- Supports two roller arms on which a round part turns while it is printed.
- Datum: the top of a 20 mm wide bar, on its centre line, at this part's rear face.
- Bar: M4 threads 5.5 mm to each side, 19 mm in front of the datum.
- Arms: 6 mm thick, against the rear face. They pivot on M4 screws 12 mm to each side and 40 mm up, and are clamped by M4 screws 22 mm from the pivots. They must stand anywhere from upright to 35 degrees outward.
- Rollers, 22 mm across, sit 59 mm from the pivots. The smallest part is 8 mm across.
- Room: the next stand's arms begin 29 mm in front. At the foremost stand, a stop post on the bar begins 28 mm in front.
- Load: 83 N down, and 90 N sideways if a part jams, about 110 mm up.
- 300 a year.

Both loads lie across the part's axis. A sheet standing square to that axis takes them in its own plane, so 4 mm is stiff enough. One laser cut and one bend make the stand, with no weld. 5052 bends at a radius of one thickness.

Two arc slots, 22 mm from the pivots, let the arms lean from 8 degrees inward to 42 outward. If an 8 mm part jams, one roller is pushed outward with about 100 N. At the clamp screw that becomes 100 x 59 / 22 = 268 N, which the friction of a tight M4 can hold.

The upright is 70 mm wide, so 6 mm of metal remains outside the slots. The foot reaches 27 mm forward and keeps 2 mm from the next stand's arms and 1 mm from the stop post. A jammed part tips the stand with 10 N m, about 600 N in the farther foot screw.

CAD program (build123d, mm):

```python
"""Stand. Its back is y = 0; the arc slots let the roller arms spread."""

from math import cos, radians, sin
from build123d import *

RIGHT = (1, 0, 0)
BACK = (0, 1, 0)
FRONT = (0, -1, 0)
UP = (0, 0, 1)
DOWN = (0, 0, -1)
ON_END = (Align.CENTER, Align.CENTER, Align.MIN)
CUT = Mode.SUBTRACT


def pair(half, centre=0):
    return (centre - half, centre + half)


def grid(xs, ys, zs):
    """Every point of the given coordinates; each is a number or several."""
    xs, ys, zs = ([v] if isinstance(v, (int, float)) else v for v in (xs, ys, zs))
    return [(x, y, z) for x in xs for y in ys for z in zs]


def polar(radius, angle, centre=(0, 0)):
    return (centre[0] + radius * cos(radians(angle)), centre[1] + radius * sin(radians(angle)))


def shifted(points, way, distance):
    return [tuple(p + w * distance for p, w in zip(point, way)) for point in points]


CLEARANCE = {3: 3.4, 4: 4.5, 5: 5.5, 6: 6.6, 8: 9}
DRILL_POINT = 0.3  # height of a 118 degree point over its diameter
STAND_W = 70
STAND_H = 72
STAND_T = 4
STAND_FOOT = 27
STAND_SCREWS = grid(pair(5.5), -19, 0)
ROLLER_PIVOT = (12, 40)
ROLLER_CLAMP = 22


def facing(point, out, across=None):
    """The place at a point, with its z axis pointing out."""
    across = across or (BACK if abs(out[0]) > 0.9 else RIGHT)
    return Plane(origin=point, x_dir=across, z_dir=out).location


def front(y):
    """Sketch plane x, z; it extrudes toward the front."""
    return Plane.XZ.offset(-y)


def patch(us, vs, radius=0, mode=Mode.ADD):
    """A rectangle of a sketch, between its edges."""
    size = (abs(us[1] - us[0]), abs(vs[1] - vs[0]))
    with Locations((sum(us) / 2, sum(vs) / 2)):
        RectangleRounded(*size, radius, mode=mode) if radius else Rectangle(*size, mode=mode)


def rods(points, way, d, length, mode=Mode.ADD):
    with Locations(*[facing(point, way) for point in points]):
        Cylinder(d / 2, length, align=ON_END, mode=mode)


def cones(points, way, d, d_end, length):
    with Locations(*[facing(point, way) for point in points]):
        Cone(d / 2, d_end / 2, length, align=ON_END, mode=CUT)


def drill(points, way, d, depth, blind=False):
    rods(points, way, d, depth, CUT)
    if blind:
        cones(shifted(points, way, depth), way, d, 0, d * DRILL_POINT)


def flange(root, outward, toward, width, thickness, leg, angle=90):
    """Bends a sheet on from the middle of its edge (root, on the inside face), at a radius of one thickness."""
    plane = Plane(origin=root, x_dir=outward, z_dir=Vector(outward).cross(Vector(toward)))
    inner, outer = ([polar(r, a - 90, (0, thickness)) for a in (0, angle / 2, angle)] for r in (thickness, 2 * thickness))
    with BuildSketch(plane) as section:
        with BuildLine():
            ThreePointArc(*outer)
            Polyline(outer[2], polar(leg, angle, outer[2]), polar(leg, angle, inner[2]), inner[2])
            ThreePointArc(*reversed(inner))
            Line(inner[0], outer[0])
        make_face()
    extrude(section.sketch, amount=width / 2, both=True)


t, (px, pz) = STAND_T, ROLLER_PIVOT
with BuildPart() as stand:
    with BuildSketch(front(0)) as blank:
        patch(pair(STAND_W / 2), (2 * t, STAND_H))
        fillet(blank.vertices().group_by(Axis.Y)[-1], 6)
        for side in (-1, 1):
            with BuildLine(mode=Mode.PRIVATE) as path:
                CenterArc((side * px, pz), ROLLER_CLAMP, 90 + side * 8, -side * 50)
            SlotArc(path.line.edge(), CLEARANCE[4], mode=CUT)
    extrude(amount=t)
    flange((0, -t, 2 * t), DOWN, FRONT, STAND_W, t, STAND_FOOT - 2 * t)
    drill(grid(pair(px), 0, pz), FRONT, CLEARANCE[4], t)
    drill(STAND_SCREWS, UP, CLEARANCE[4], t)

result = stand.part
```
